Behind the dark window of a litter box, an infrared lamp and its receiver sit side by side on a circuit board, and stray light between them would look like a cat. Design the piece that parts them. From the middle of the window, seen from the front, the lamp is 4.5 mm to the left and needs a free circle of 5 mm; the receiver is 6.5 mm to the right and needs 8 × 5.4 mm. The window's inner face is 5.3 mm in front of the board, give or take a tenth. Between them is a carrier plate with a round-ended slot of 27.2 × 8.2 mm. The window's back has a recess of the same shape, 3.5 mm deep and 27.4 × 8.4 mm at its mouth; it narrows by 0.1 mm toward the inner face, where its corner is rounded by 0.5 mm. Yearly need: 50,000.

Light leaks most easily along the window's inner face, so the piece must touch window and board at once, whatever the tolerances do. A hard part would leave a gap or strain the glue joints. I use soft black silicone, 5.7 mm deep in a space of 5.3, so that closing the stack presses it by 0.4 mm. A depth of 5.5 mm, pressed by 0.2 mm, is too little to seal every time: pressed silicone varies by about 0.2 mm in such a depth, and a piece of 5.3 mm in a space of 5.4 leaves a gap of 0.1 mm. The depth of 5.7 mm presses the piece by 0.1 mm at least and 0.7 mm at most. In rubber of 30 Shore A the most is a push of about 14 N, or 0.16 N/mm² on the window's glued rim, which the glue can bear.

The outline is 27.1 × 8.1 mm, which drops through the carrier's slot into the window's recess and centres the piece by itself; the recess's rounded corner only dents the soft rim. The piece also drops in turned end for end. With a round well of 5.2 mm for the lamp and one of 8.4 × 5.6 mm for the receiver, that would put rubber over 3.4 mm of the receiver's 8. So it has two like wells of 9.4 × 6 mm, with their centres 6.3 mm to either side of the middle, and fits either way round.

The two unlike wells would also be too tight. Rubber keeps its volume: pressed by 0.7 mm, the area of about 135 mm² that they leave would push some 94 mm³ sideways. The gap round the outline takes about 40 mm³, and the rest would narrow the wells by over 0.2 mm a side, where the lamp would have 0.1 mm to spare. The like wells clear the lamp by 0.4 mm and the receiver by 0.3 mm at least, and leave 3.2 mm of rubber between them, which swells by about 0.2 mm a side, or 0.3 mm at half its height.

The walls taper by 0.6 degrees. The piece is pressed in an open-and-shut mould with no undercuts, and needs no fastening.

The part in FreeCAD (millimetres):

```python
"""Sensor boot. Black silicone between the circuit board, at z = 0, and the dark window above it: it shuts the infrared lamp off from its receiver"""

import math

import FreeCAD as App
import Part
from FreeCAD import Vector

BASE_W = 236
BASE_FRONT = 227
FRONT_N = 3
PANEL_DEEP = 1.3
WINDOW_W = 30
WINDOW_H = 11
GUIDE_BACK = -218.7
WELL_X = 6.3


def key_face(x):
    """The y, at x, of the floor of the shallow panel sunk into the litter box's front; at 0 it is the dark window's outer face."""
    return -(BASE_FRONT - 0.7 - PANEL_DEEP) * (1 - abs(x / (BASE_W - 5.3)) ** FRONT_N) ** (1 / FRONT_N)


def slot(length, width, z):
    """The outline of a slot with round ends, centred on the z axis."""
    r = width / 2
    x = length / 2 - r
    up = Vector(0, 0, 1)
    return Part.Wire([
        Part.makeCircle(r, Vector(x, 0, z), up, -90, 90),
        Part.makeLine(Vector(x, r, z), Vector(-x, r, z)),
        Part.makeCircle(r, Vector(-x, 0, z), up, 90, 270),
        Part.makeLine(Vector(-x, -r, z), Vector(x, -r, z)),
    ])


def rounded_rectangle(x, length, width, r, z):
    """The outline of a rectangle with round corners, centred at x."""
    a, b = length / 2, width / 2
    up = Vector(0, 0, 1)
    return Part.Wire([
        Part.makeCircle(r, Vector(x + a - r, b - r, z), up, 0, 90),
        Part.makeLine(Vector(x + a - r, b, z), Vector(x - a + r, b, z)),
        Part.makeCircle(r, Vector(x - a + r, b - r, z), up, 90, 180),
        Part.makeLine(Vector(x - a, b - r, z), Vector(x - a, -b + r, z)),
        Part.makeCircle(r, Vector(x - a + r, -b + r, z), up, 180, 270),
        Part.makeLine(Vector(x - a + r, -b, z), Vector(x + a - r, -b, z)),
        Part.makeCircle(r, Vector(x + a - r, -b + r, z), up, 270, 360),
        Part.makeLine(Vector(x + a, -b + r, z), Vector(x + a, b - r, z)),
    ])


deep = GUIDE_BACK - key_face(0) - 1 + 0.4  # the window presses it in by 0.4, give or take 0.3
draft = deep * math.tan(math.radians(0.6))  # every wall thins towards the top, by this much on each side

boot = Part.makeLoft([
    slot(WINDOW_W - 2.9, WINDOW_H - 2.9, 0),
    slot(WINDOW_W - 2.9 - 2 * draft, WINDOW_H - 2.9 - 2 * draft, deep),
], True, True)
for x in (-WELL_X, WELL_X):  # two like wells, so that it fits either way round
    well = Part.makeLoft([
        rounded_rectangle(x, 9.4, 6, 0.5, 0),
        rounded_rectangle(x, 9.4 + 2 * draft, 6 + 2 * draft, 0.5 + draft, deep),
    ], True, True)
    boot = boot.cut(well)

result = boot
Part.show(result)
```
